This box sits on a servo motor's flat aluminium roof and houses its terminals; IP54, 2,000 a year. Datum: middle of its foot, x across, y rearward, z up. The roof, 1.2 below the datum under a gasket 1.5 thick when free, has M5 threads at (±28, ±32), an M4 earth thread at (-28, -12) and 12 mm lead holes at (0, -25), (15.5, 29) and (17, -20). The box must earth to the roof. A terminal block takes M4 screws at (±20, 15), its underside at z 8. At y -48, z 18 sit two plugs: x -17, flange 33, bore 24, M3 holes 26 square; and x 19, flange 25, bore 14, holes 18 square. An M25 gland, 32 across, goes at y 48, x 17, z 18. The lid joint is at z 36, with M5 threads at (±37.5, ±41). Keep within 100 wide, to leave the brush caps reachable.

So many bosses and faces in one thin shell point to pressure die casting, in A380. Side walls are about 3 mm. The box widens from 78 x 88 at the foot to 88 x 96 at the lid, which lets it leave the die and keeps the foot narrow. Plugs and gland need upright faces, so pads stand out of the leaning ends and are milled flat at 48. Five seats, 9 mm across, reach 1.2 below the foot at the fixing and earth screws. They bear metal to metal on the roof, which carries the earth and stops the 1.5 mm gasket at 1.2. Posts that end at z 8 lift the terminal block and the earth lug 5 mm off the floor. Corner bosses are cored and tapped 12 deep for the lid.

The part in build123d (millimetres):

```python
"""Terminal box."""

import functools
import math
from build123d import *

SQUARE = 142
SQUEEZED = 1.2
PITCH = {3: 0.5, 4: 0.7, 5: 0.8, 6: 1, 8: 1.25, 10: 1.5}
CLEAR = {3: 3.4, 4: 4.5, 5: 5.5, 6: 6.6}
TAP_DRILL = {3: 2.5, 4: 3.3, 5: 4.2, 6: 5, 8: 6.8}
BOX_FOOT = (78, 88)
BOX_TOP = (88, 96)
BOX_H = 36
BOX_R = 6
BOX_WALL, BOX_END_WALL = 3, 5
LID_SCREW = 5
LID_SCREWS = (75, 82)
LID_BOSS_D = 10
ENTRY_Z, ENTRY_FACE = 18, BOX_TOP[1] / 2
POWER = dict(x=-17, flange=33, holes=26, bore=24, body=29.5, body_l=19, tube=25.5, length=47)
SIGNAL = dict(x=19, flange=25, holes=18, bore=14, body=17, body_l=18, tube=12.5, length=36)
FLANGE_SCREW = 3
GLAND_X = 17
GLAND_THREAD = 25
GLAND_D = 32
BOX_SCREW, BOX_SCREWS, BOX_SEAT_D = 5, (56, 64), 9
LEAD_HOLE, POWER_WAY, SIGNAL_WAY, THERMOSTAT_WAY = 12, (0, -25), (15.5, 29), (17, -20)
LEAD_WAYS = (POWER_WAY, SIGNAL_WAY, THERMOSTAT_WAY)
TERMINAL, POST_D, POST_H = 4, 9, 8
BLOCK_SCREWS, EARTH_POST = ((-20, 15), (20, 15)), (-28, -12)


def slope(length, angle):
    return length * math.tan(math.radians(angle))


def corners(size):
    return [(sx * size[0] / 2, sy * size[1] / 2) for sx, sy in ((-1, -1), (1, -1), (1, 1), (-1, 1))]


def section(points):
    """Half the section of a turned shape, from (diameter, z) points."""
    with BuildSketch(Plane.XZ) as half:
        with BuildLine():
            Polyline([(d / 2, z) for d, z in points], close=True)
        make_face()
    return half.sketch


def sharp_corners(sketch):
    """The vertices of a sketch at which its outline kinks."""
    found = []
    for v in sketch.vertices():
        ways = [e.tangent_at(t) for e in sketch.edges() for t in (0, 1) if (e.position_at(t) - Vector(v)).length < 1e-4]
        if len(ways) == 2 and abs(ways[0].dot(ways[1])) < 0.9995:
            found.append(v)
    return found


def drafted(outline, z, depth, angle, edge_r=0):
    """An outline at z, drawn out by depth (+ or -) and narrowing by angle, with its far edge rounded."""
    with BuildPart() as prism:
        with BuildSketch(Plane.XY.offset(z)):
            add(outline)
        extrude(amount=depth)
        draft([f for f in prism.faces() if abs(f.normal_at().Z) < 0.5], Plane((0, 0, z), z_dir=(0, 0, depth)), angle)
        if edge_r:
            fillet(prism.edges().group_by(Axis.Z)[-1 if depth > 0 else 0], edge_r)
    return prism.part


def cored(d, z, depth, angle, floor_r=0):
    """What a core pin leaves, from its mouth at z toward -z."""
    with BuildSketch() as mouth:
        Circle(d / 2)
    return drafted(mouth.sketch, z, -depth, angle, floor_r)


def drilled(d, depth, thread=0, thread_l=0):
    """A blind hole toward -z with its drill point; a thread stands at its major diameter."""
    mouth = [(thread, 0), (thread, -thread_l), (d, -thread_l)] if thread else [(d, 0)]
    with BuildPart() as hole:
        revolve(section([(0, 0), *mouth, (d, -depth), (0, -depth - slope(d / 2, 31))]), Axis.Z)
    return hole.part


def blind_depth(size, thread_l):
    return thread_l + math.ceil(3 * PITCH[size])


def tapped(size, thread_l):
    return drilled(TAP_DRILL[size], blind_depth(size, thread_l), size, thread_l)


PAD_STOCK, LID_THREAD = 0.5, 12
ROOM_TOP = (BOX_TOP[0] - 2 * BOX_WALL, BOX_TOP[1] - 2 * BOX_END_WALL)


def box_room_outline(width, length, grow, boss_r, blend):
    """A room with a boss in each corner for a screw of the lid."""
    with BuildSketch() as room:
        Rectangle(width, length)
        with GridLocations(LID_SCREWS[0] + LID_BOSS_D, LID_SCREWS[1] + LID_BOSS_D, 2, 2):
            RectangleRounded(2 * (LID_BOSS_D + grow), 2 * (LID_BOSS_D + grow), boss_r, mode=Mode.SUBTRACT)
        fillet(sharp_corners(room), blend)
    return room.sketch


@functools.cache
def box_casting():
    """The terminal box as it leaves the die."""
    lean = slope(BOX_H - BOX_WALL, 1.8)
    with BuildPart() as room:
        with BuildSketch(Plane.XY.offset(BOX_WALL)):
            add(box_room_outline(BOX_FOOT[0] - 2 * BOX_WALL + 1.6, ROOM_TOP[1] - 2 * lean, lean, 3.5, 1.5))
        with BuildSketch(Plane.XY.offset(BOX_H)):
            add(box_room_outline(*ROOM_TOP, 0, LID_BOSS_D / 2, 1.5))
        loft(ruled=True)
        fillet(room.edges().group_by(Axis.Z)[0], 0.7)
        # posts for the terminal block and the earth screw
        with Locations(*BLOCK_SCREWS, EARTH_POST):
            add(cored(POST_D, POST_H, POST_H, -4), mode=Mode.SUBTRACT)
        fillet([e for e in room.edges().group_by(Axis.Z)[0] if e.is_closed], 0.7)
    with BuildPart() as casting:
        with BuildSketch():
            RectangleRounded(*BOX_FOOT, BOX_R - 1)
        with BuildSketch(Plane.XY.offset(BOX_H)):
            RectangleRounded(*BOX_TOP, BOX_R)
        loft(ruled=True)
        # upright pads for the connectors and the gland
        with BuildSketch():
            for x, width, way in ((POWER["x"], POWER["flange"], -1), (SIGNAL["x"], SIGNAL["flange"], -1), (GLAND_X, GLAND_D, 1)):
                with Locations((x, way * (ENTRY_FACE + PAD_STOCK - 5))):
                    Rectangle(width, 10)
        extrude(amount=BOX_H, taper=-1)
        # seats that bear on the bare housing, carry the earth and limit the gasket's squeeze
        with Locations(*corners(BOX_SCREWS), EARTH_POST):
            add(cored(BOX_SEAT_D, 0, SQUEEZED, 8))
        add(room.part, mode=Mode.SUBTRACT)
        with GridLocations(*LID_SCREWS, 2, 2):
            add(cored(TAP_DRILL[LID_SCREW] - 0.2, BOX_H, 16, 2.4), mode=Mode.SUBTRACT)
    return casting.part


def flange_screws(connector):
    return [(connector["x"] + x, ENTRY_Z + z) for x, z in corners((connector["holes"], connector["holes"]))]


with BuildPart() as box:
    add(box_casting())
    Box(SQUARE, 2 * ENTRY_FACE, SQUARE, mode=Mode.INTERSECT)
    with BuildSketch(Plane.XZ.offset(ENTRY_FACE)):
        for connector in (POWER, SIGNAL):
            with Locations((connector["x"], ENTRY_Z)):
                Circle(connector["bore"] / 2)
            with Locations(*flange_screws(connector)):
                Circle(FLANGE_SCREW / 2)
    extrude(amount=-BOX_END_WALL - 3, mode=Mode.SUBTRACT)
    with Locations(Location((GLAND_X, ENTRY_FACE, ENTRY_Z), (-90, 0, 0))):
        Hole(GLAND_THREAD / 2, BOX_END_WALL + 3)
    with Locations((0, 0, BOX_H)), GridLocations(*LID_SCREWS, 2, 2):
        add(tapped(LID_SCREW, LID_THREAD), mode=Mode.SUBTRACT)
    for d, spots in ((CLEAR[BOX_SCREW], corners(BOX_SCREWS)), (LEAD_HOLE, LEAD_WAYS), (TERMINAL, BLOCK_SCREWS), (CLEAR[TERMINAL], [EARTH_POST])):
        with Locations(*spots):
            Hole(d / 2, POST_H)

result = box.part
```
